- Rotating forearm of a robot, driven at its rear. Datum: x along its axis, 0 at the elbow.
- Bearings: 140 × 190 × 24 at x 95 to 119; 120 × 165 × 22 at −216 to −194, set by an M115 × 2 nut behind it.
- Seal lips: Ø150 at x 124 to 139, Ø90 at −390 to −378.
- Gear: bore Ø105, x −297 to −237, key 28 × 16.
- Next link at x = 520: spigot Ø150, 4 high, twelve M12 on Ø184, dowel Ø10 at radius 92.
- A sealing disc Ø150 × 10 sits in the front end, behind that spigot.
- Two cables, Ø11 and Ø9, run through; a fitter must reach them ahead of the front bearing.
- Bending 9 kNm at the front bearing, torque 2.5 kNm.
- Water that enters must run out. Thirty a year.

Bearings, nut, gear and seals all go on from the rear, so the outside steps down from Ø150 to Ø90 in their order. Ahead of them the part swells to a Ø200 barrel, narrows to Ø160 and ends in a Ø208 flange. Cutting that from bar would waste most of it. I cast it in ductile iron round a core and turn the seats.

A hand hole of 104 × 56 mm opens the barrel, where the section is largest. The front bore is recessed 15 mm: 10 for the disc and 5 for the spigot. Four 10 mm holes lie 35 mm behind the face, so water that runs forward leaves just before the disc. Alone they wouldn't empty the barrel: its bore is Ø176 and narrows to Ø138 ahead, so with the forearm level and the hand hole on top, a pool 19 mm deep, about 0.2 L, would stay in it. With two of the four holes 45° either side of the bottom and the hand hole above, the pool would be 36 mm deep and reach forward to the disc, about 0.75 L in all. So seven more 10 mm holes go through the barrel's wall at x = 285, at every 45° round from the middle of the hand hole. A level forearm then keeps 5 mm of water at most, and the full 9 kNm gives about 43 MPa nominal at these holes.

The Ø160 part has an 11 mm wall. At the drain holes, the full 9 kNm would give about 55 MPa nominal, and the real moment there is lower. The flange is 25 mm thick and turned on its back for the screws.

The model, in build123d:

```python
"""Forearm tube."""

import math
from collections import namedtuple
from functools import cache
from build123d import *

def polar(r, angle, centre=(0, 0)):
    return centre[0] + r * math.cos(math.radians(angle)), centre[1] + r * math.sin(math.radians(angle))


def circle_of(count, pcd, centre=(0, 0), first=0):
    return [polar(pcd / 2, first + 360 * k / count, centre) for k in range(count)]


def box(u0, u1, v0, v1, radius=0):
    return [(u0, v0, radius), (u1, v0, radius), (u1, v1, radius), (u0, v1, radius)]


STOCK = 3  # on cast faces that are machined
M5 = 0.012
LEAD = 0.8  # lead-in chamfers
MARK_D, MARK_DEPTH = 4, 3  # zero marks: one on each link of an axis, in line at its zero
PITCH = {3: 0.5, 4: 0.7, 5: 0.8, 6: 1, 8: 1.25, 10: 1.5, 12: 1.75, 16: 2, 20: 2.5, 24: 3}
CLEAR = {3: 3.4, 4: 4.5, 5: 5.5, 6: 6.6, 8: 9, 10: 11, 12: 13, 16: 17, 20: 22, 24: 26}
CASE_FLOOR = -216
TUBE_TAIL = -392
FRONT_BEARING = 95
TUBE_FACE = 520
TUBE_R = 80
TUBE_BORE_R = 69
JOINT_R = 104
JOINT_T = 25
JOINT_PILOT = 150
JOINT_SCREWS = circle_of(12, 184, first=15)
JOINT_DOWEL = [(0, 92)]
HAND_HOLE = box(228, 332, -28, 28, 27)
BULKHEAD_SUNK = 15
TUBE_DRAIN, TUBE_DRAIN_D = (TUBE_FACE - 35, 0), 10
BARREL_DRAIN = (285, 0)  # the barrel's bore lies lower than the bore ahead of it, and needs its own
Key = namedtuple("Key", "width height start end shaft_r sunk")  # DIN 6885 A
TUBE_KEY = Key(28, 16, -295, -239, 52.5, 10)
TUBE_GRIP = 0.09
TAIL_BORE = 70
UNIT = {"X": Vector(1, 0, 0), "Y": Vector(0, 1, 0), "Z": Vector(0, 0, 1)}
AXES = {"X": Axis.X, "Y": Axis.Y, "Z": Axis.Z}
CUT, MIDDLE = Mode.SUBTRACT, ((0, 0),)


def point(axis, level, spot=(0, 0)):
    u, v = spot[:2]
    return Vector({"X": (level, u, v), "Y": (u, level, v), "Z": (u, v, level)}[axis])


def strokes(corners):
    """A closed outline as lines (from, to) and arcs (from, through, to)."""
    turns = []
    for before, corner, after in zip(corners[-1:] + corners[:-1], corners, corners[1:] + corners[:1]):
        here, size = Vector(*corner[:2]), corner[2] if len(corner) > 2 else 0
        back, on = (Vector(*before[:2]) - here).normalized(), (Vector(*after[:2]) - here).normalized()
        half = math.radians(back.get_angle(on)) / 2
        reach = size / math.tan(half) if size > 0 else -size
        crown = [here + (back + on).normalized() * (size / math.sin(half) - size)] if size > 0 else []
        turns.append([(p.X, p.Y) for p in ([here + back * reach, *crown, here + on * reach] if size else [here])])
    out = []
    for turn_, following in zip(turns, turns[1:] + turns[:1]):
        out += [turn_] * (len(turn_) > 1) + [[turn_[-1], following[0]]] * (math.dist(turn_[-1], following[0]) > 1e-5)
    return out


def face_of(corners, lay):
    return Face(Wire([(Edge.make_line if len(s) == 2 else Edge.make_three_point_arc)(*map(lay, s)) for s in strokes(corners)]))


def sketch(axis, level, corners):
    return face_of(corners, lambda spot: point(axis, level, spot))


def pad(axis, start, end, corners, edge=0, first_edge=0, mode=Mode.ADD):
    """Extrudes an outline from start to end, and rounds its rim at the end (edge) and at the start (first_edge)."""
    with BuildPart() as block:
        extrude(sketch(axis, start, corners), abs(end - start), dir=UNIT[axis] * math.copysign(1, end - start))
        for level, radius in ((end, edge), (start, first_edge)):
            if radius:
                fillet(block.faces().sort_by(AXES[axis])[-(level == max(start, end))].edges(), radius)
    add(block.part, mode=mode)


def revolved(axis, profile, spots):
    with BuildPart() as body:
        revolve(face_of(profile, lambda p: point(axis, p[1], polar(p[0], 263))), AXES[axis])
    return [Pos(point(axis, 0, spot)) * body.part.solid() for spot in spots]


def turn(axis, profile, spots=MIDDLE, mode=Mode.ADD):
    """Revolves a profile of (radius, level) about the axis through each spot."""
    add(revolved(axis, profile, spots), mode=mode)


Flat = namedtuple("Flat", "axis start end corners tilt", defaults=[0])
Bore = namedtuple("Bore", "axis start end d spots cored lead island tilt ramp", defaults=[MIDDLE, 0, 0, 0, 0, 45])
Drilled = namedtuple("Drilled", "axis start end d spots reamed through tilt", defaults=[MIDDLE, False, True, 0])
Tapped = namedtuple("Tapped", "axis start end d spots through pitch tilt", defaults=[MIDDLE, False, 0, 0])


def pitch_of(hole):
    return hole.pitch or PITCH[hole.d]


def tap_drill(hole):
    return round(hole.d - pitch_of(hole) + 0.001, 1)


def drilled_end(hole):
    return hole.end + (0 if hole.through else math.copysign(2.5 * pitch_of(hole), hole.end - hole.start))


def dowel_holes(axis, start, end, d, spots):
    return Drilled(axis, start, end, d, spots, reamed=True, through=False)


def zero_mark(way, face, spot):
    """In a cast face that looks that way."""
    out = int(way[0] + "1")
    return Drilled(way[1], face + out, face - out * MARK_DEPTH, MARK_D, [spot], through=False)


def machine(cuts):
    """Takes the listed faces, seats and holes out of the piece that is being built."""
    chips = []
    for cut in cuts:
        inward, lean = math.copysign(1, cut.end - cut.start), Rot(0, cut.tilt, 0)
        if isinstance(cut, Flat):
            chips.append(lean * Solid.extrude(sketch(cut.axis, cut.start, cut.corners), UNIT[cut.axis] * (cut.end - cut.start)))
            continue
        r = cut.d / 2
        if isinstance(cut, Bore):
            mouth = [(r + cut.lead, cut.start), (r, cut.start + inward * cut.lead / math.tan(math.radians(cut.ramp)))] if cut.lead else [(r, cut.start)]
            profile = [(cut.island / 2, cut.start), *mouth, (r, cut.end), (cut.island / 2, cut.end)]
        elif isinstance(cut, Tapped) and not cut.through:
            profile = [(0, cut.start), (r, cut.start), (r, cut.end), (tap_drill(cut) / 2, cut.end), (tap_drill(cut) / 2, drilled_end(cut)), (0, drilled_end(cut))]
        else:
            profile = box(0, r, cut.start, cut.end)
        chips += [lean * hole for hole in revolved(cut.axis, profile, cut.spots)]
    if chips:
        add(chips, mode=CUT)


NUT_THREAD = (115, 2, -237, -220)
WHEEL_SHOULDER, WHEEL_SEAT_R = NUT_THREAD[2], TUBE_KEY.shaft_r + TUBE_GRIP / 2
TUBE_JOURNALS = [(45, TUBE_TAIL, -1.5), (45, -298), (WHEEL_SEAT_R, -298, -LEAD), (WHEEL_SEAT_R, WHEEL_SHOULDER), (NUT_THREAD[0] / 2, WHEEL_SHOULDER, -1.5), (NUT_THREAD[0] / 2, NUT_THREAD[3]),
                 (NUT_THREAD[0] / 2 - NUT_THREAD[1], NUT_THREAD[3]), (NUT_THREAD[0] / 2 - NUT_THREAD[1], CASE_FLOOR + 1), (60 + M5 / 2, CASE_FLOOR + 1, -LEAD),
                 (60 + M5 / 2, 70), (70 + M5 / 2, 90), (70 + M5 / 2, FRONT_BEARING + 24), (75, FRONT_BEARING + 24, -1.5), (75, 144), (101, 144)]


def screw_flange(face):
    """The thin flange at the front of the tube, as cast."""
    return [(TUBE_R, face - JOINT_T - STOCK), (JOINT_R, face - JOINT_T - STOCK), (JOINT_R, face + STOCK), (0, face + STOCK)]


def flange_back(face):
    """What the lathe takes off behind a thin flange, for the screws' washers."""
    return [(TUBE_R + 1, face - JOINT_T - STOCK), (JOINT_R + 1, face - JOINT_T - STOCK), (JOINT_R + 1, face - JOINT_T), (TUBE_R + 1, face - JOINT_T)]


def screw_flange_cuts(face, recess):
    return [Bore("X", face + STOCK, face, 220, cored=130), Bore("X", face, face - recess, JOINT_PILOT, cored=2 * TUBE_BORE_R, lead=LEAD),
            Drilled("X", face, face - JOINT_T, CLEAR[12], JOINT_SCREWS), dowel_holes("X", face, face - 14, 10, JOINT_DOWEL)]


@cache
def forearm_tube_skin():
    with BuildPart() as p:
        turn("X", [(0, TUBE_TAIL), (48, TUBE_TAIL), (48, -304), (55.5, -301), (55.5, -243), (60.5, -240), (60.5, -221), (63, -218), (63, 66), (73, 86), (73, 112), (78, 116), (78, 144), (100, 146),
                   (100, 305, 40), (TUBE_R, 345, 40), *screw_flange(TUBE_FACE)])
    return p.part


@cache
def forearm_tube_room():
    with BuildPart() as p:
        turn("X", [(0, -450), (TAIL_BORE / 2, -450), (TAIL_BORE / 2, -200, 40), (47, -160, 40), (47, 120, 40), (88, 175, 20), (88, 298, 30), (TUBE_BORE_R, 338, 40), (TUBE_BORE_R, 580), (0, 580)])
        pad("Y", 30, 130, HAND_HOLE)
    return p.part


FOREARM_TUBE_CUTS = [*screw_flange_cuts(TUBE_FACE, BULKHEAD_SUNK),
                     Flat("Y", TUBE_KEY.shaft_r + 0.5, TUBE_KEY.shaft_r - TUBE_KEY.sunk, box(TUBE_KEY.start, TUBE_KEY.end, -TUBE_KEY.width / 2, TUBE_KEY.width / 2, TUBE_KEY.width / 2)),
                     *[Drilled(axis, side * TUBE_R, side * (TUBE_BORE_R - 2), TUBE_DRAIN_D, [TUBE_DRAIN]) for axis in "YZ" for side in (1, -1)],
                     zero_mark("-Y", -100, (156, 0))]

with BuildPart() as p:
    add(forearm_tube_skin())
    add(forearm_tube_room(), mode=CUT)
    turn("X", [(30, TUBE_TAIL - 1), (30, TUBE_TAIL), *TUBE_JOURNALS, (101, TUBE_TAIL - 1)], mode=CUT)
    turn("X", flange_back(TUBE_FACE), mode=CUT)
    machine(FOREARM_TUBE_CUTS)
    # The barrel's drains, at every 45 degrees round from the hand hole
    add([Rot(angle, 0, 0) * hole for angle in range(45, 360, 45) for hole in revolved("Y", box(0, TUBE_DRAIN_D / 2, 86, 101), [BARREL_DRAIN])], mode=CUT)

result = p.part
```
